The pushing force of a small sumo robot depends on two tyres that must grip a smooth, dusty indoor ring, each under a load of 1.5 N in normal running. Each fits a hard plastic rim 63 mm in diameter and 7 mm wide, which narrows by 1.5° from the middle to both faces and has a central ridge 0.5 mm high and 2.4 mm wide at its foot; the tyre must stay on at a rim torque of 0.05 N m, when it starts to slip on the ring, and be changed by hand. Fitted, it may be at most 70 mm in diameter, and 1,000 are needed a year.

Grip and changing by hand both point to soft rubber held by its own stretch, with no glue. I choose silicone of Shore A 60, pressed in a mould that parts in the middle of the tread.

The free bore is 61.6 mm on a 63 mm rim, a stretch of 2.3 %. A groove inside matches the rim's ridge and keeps the tyre from walking off sideways. It is an undercut in the mould, but only 0.5 mm deep, so the rubber strips off it.

The free outside diameter is 66 mm. Stretched with its volume and width unchanged, the radius becomes √(31.5² + 33² − 30.8²) = 33.7 mm, or about 67 mm across, within the 70 mm allowed.

The width is 6.6 mm, which leaves 0.2 mm of rim on each side. The tread's edges are rounded to 0.6 mm.

CAD program (OpenSCAD, mm):

```openscad
// Tyre.

$fn = 180;

TYRE_D = 66;
TYRE_T = 1.5;
TYRE_W = 6.6;
RIM_R = TYRE_D / 2 - TYRE_T;
RIDGE_H = 0.5;
RIDGE_W = 2.4;  // keeps the tyre on
TYRE_STRETCH = 0.7;  // the bore is 2 % under the rim, so a fitted tyre stands this much taller than it is drawn
DRAFT = 1.5;
FILLET_R = 0.6;

// The rim's outside as [radius, z], from the inner face over the ridge to the outer face.
function rim_profile(wide) =
    let (
        edge = RIM_R - (wide - RIDGE_W) / 2 * tan(DRAFT),
        half = [
            [RIM_R + RIDGE_H - 0.03, RIDGE_W / 2 - RIDGE_H],
            [RIM_R, RIDGE_W / 2],
            [edge, wide / 2]
        ]
    )
    [
        for (i = [2:-1:0]) [half[i][0], -half[i][1]],
        [RIM_R + RIDGE_H, 0],
        each half
    ];

module section() {
    polygon([
        for (p = rim_profile(TYRE_W)) [p[0] - TYRE_STRETCH, p[1]],
        // rounded outer corners
        for (side = [1, -1], i = [0:12])
            let (a = side > 0 ? 90 - i * 7.5 : -i * 7.5)
            [
                TYRE_D / 2 - FILLET_R + FILLET_R * cos(a),
                side * (TYRE_W / 2 - FILLET_R) + FILLET_R * sin(a)
            ]
    ]);
}

rotate_extrude() section();
```
